Please design the shelf that carries two stepper motors behind a pair of vertical lead screws. Datum: x from the centre line, y from the instrument's front face, z from the bench.

It lies on a block 110 wide, from the front plate at y 6.5 to y 57.5, whose top is at z = 158 and which has M3 threads at x ±13 and ±50, y 32. The screws stand at x ±31.75, y 32. Around each, a ring threaded M18 x 0.75 must press the bearings down with 800 N. The NEMA 17 motors (31 mm hole square, 22 mm pilot, 0.4 kg) hang below at y 101.7 and need 2.5 mm of travel each way to tension their belts.

Optical switches hang below at y 62, with M3 screws 19 apart about each screw's x. Brackets stand on top with M3 screws at y 70.5 and 76.5. A sheet rear panel, inner face at y 164.5, offers screws at x ±40, z 149. Two bundles of leads must pass up behind the motors. Yearly need: 1,000.

Flat work with many holes and one edge to fix suggests laser-cut sheet with one bend. I take galvanised steel 3 mm thick, which gives the M18 x 0.75 rings about three and a half turns of thread.

The rings also set the bending. Each pushes 800 N between two screws 37 mm apart. One M3 screw at each end, the outer one 5 mm from the edge, does not clamp the sheet, so I take it as simply supported: the moment is 800 × 37 / 4 = 7.4 N m. About 31 mm of steel remains beside the hole over the block, which gives some 159 MPa. Such sheet usually yields at about 250 MPa, so it holds.

The sheet is 110 wide and runs from y = 8 to the rear panel, where an 18 mm lip turns down and takes two M3 threads. The motors' weight is thus held at both ends.

Pilot holes and motor screw holes are slots with 5 mm of slide, so the motor itself tensions the belt. Switches and brackets screw into threads in the sheet. Two openings of 42 x 15 at y 135 take the leads in grommets.

The model, in FreeCAD:

```python
"""Shelf."""

import FreeCAD as App
import Part
from FreeCAD import Vector

FORE = Vector(0, -1, 0)
UP = Vector(0, 0, 1)
SIDES = (-1, 1)  # left, right
CLEAR = {2.2: 2.7, 2.5: 2.9, 3: 3.4, 4: 4.5}
AXIS_X = 31.75
FILM = 0.5
PLATE_T = 6
PLATE_REAR = FILM + PLATE_T
SHEET = 1.5
CHASSIS_REAR = 166
PANEL_INSIDE = CHASSIS_REAR - SHEET
SCREW_Y = 32
BLOCK_T = 12
TOP_HALF = 55
TOP_BLOCK_Z = 146
SHELF_Z, SHELF_T, SHELF_LIP = TOP_BLOCK_Z + BLOCK_T, 3, 18
CLAMP_D = 18
MOTOR_Y = SCREW_Y + 69.7
MOTOR_HOLES = 31
MOTOR_PILOT = 22
MOTOR_SLIDE = 5
DISC_D = 41
SENSOR_HOLES = 19
HOME_Y = 62
ENCODER_Y = SCREW_Y + DISC_D / 2 + 5
BRACKET_HOLES = (13, 19)
SHELF_SCREWS = [(x, SCREW_Y) for x in (-50, -13, 13, 50)]
TIE_SCREWS = [(s * 40, SHELF_Z - 9) for s in SIDES]
GROMMET_X, GROMMET_Y, GROMMET_L, GROMMET_W = 26, 135, 42, 15


def drill(points, way, d, depth):
    return [Part.makeCylinder(d / 2, depth, Vector(*p), way) for p in points]


SCREWS = [(s * AXIS_X, SCREW_Y) for s in SIDES]


def bent_angle(a, corner, b, t):
    """Section of a right-angled bend with an inner radius of t, from its outer corner and the ends of its legs."""
    u, v = (a - corner).normalize() * t, (b - corner).normalize() * t
    centre = corner + u * 2 + v * 2
    out = (u + v).normalize() * -t
    edges = [
        Part.LineSegment(a, centre - v * 2),
        Part.Arc(centre - v * 2, centre + out * 2, centre - u * 2),
        Part.LineSegment(centre - u * 2, b),
        Part.LineSegment(b, b + u),
        Part.LineSegment(b + u, centre - u),
        Part.Arc(centre - u, centre + out, centre - v),
        Part.LineSegment(centre - v, a + v),
        Part.LineSegment(a + v, a),
    ]
    return Part.Face(Part.Wire([e.toShape() for e in edges]))


def slots(points, half, width):
    """Slots through the shelf; half runs from the middle of a slot to the centre of its end arc."""
    end = Vector(half).normalize() * (width / 2)
    side = Vector(-end.y, end.x, 0)
    solids = []
    for x, y in points:
        p, q = Vector(x, y, SHELF_Z) + half, Vector(x, y, SHELF_Z) - half
        edges = [
            Part.Arc(p - side, p + end, p + side),
            Part.LineSegment(p + side, q + side),
            Part.Arc(q + side, q - end, q - side),
            Part.LineSegment(q - side, p - side),
        ]
        face = Part.Face(Part.Wire([e.toShape() for e in edges]))
        solids.append(face.extrude(UP * SHELF_T))
    return solids


MOTOR_SCREWS = [(s * AXIS_X + i * MOTOR_HOLES / 2, MOTOR_Y + j * MOTOR_HOLES / 2) for s in SIDES for i in SIDES for j in SIDES]
HOME_SCREWS = [(s * AXIS_X + i * SENSOR_HOLES / 2, HOME_Y) for s in SIDES for i in SIDES]
BRACKET_SCREWS = [(s * AXIS_X, ENCODER_Y + y) for s in SIDES for y in BRACKET_HOLES]
SHELF_FRONT = PLATE_REAR + 1.5

top = SHELF_Z + SHELF_T
section = bent_angle(
    Vector(-TOP_HALF, SHELF_FRONT, top),
    Vector(-TOP_HALF, PANEL_INSIDE, top),
    Vector(-TOP_HALF, PANEL_INSIDE, top - SHELF_LIP),
    SHELF_T,
)
shelf = section.extrude(Vector(2 * TOP_HALF, 0, 0))

holes = drill([(x, y, SHELF_Z) for x, y in SCREWS], UP, CLAMP_D, SHELF_T)
holes += drill([(x, y, SHELF_Z) for x, y in SHELF_SCREWS], UP, CLEAR[3], SHELF_T)
holes += drill([(x, y, SHELF_Z) for x, y in HOME_SCREWS + BRACKET_SCREWS], UP, 3, SHELF_T)
slide = Vector(0, MOTOR_SLIDE / 2, 0)
holes += slots([(s * AXIS_X, MOTOR_Y) for s in SIDES], slide, MOTOR_PILOT + 0.3)
holes += slots(MOTOR_SCREWS, slide, CLEAR[3])
holes += slots([(s * GROMMET_X, GROMMET_Y) for s in SIDES], Vector((GROMMET_L - GROMMET_W) / 2, 0, 0), GROMMET_W)
holes += drill([(x, PANEL_INSIDE, z) for x, z in TIE_SCREWS], FORE, 3, SHELF_T)

result = shelf.cut(holes)
Part.show(result)
```
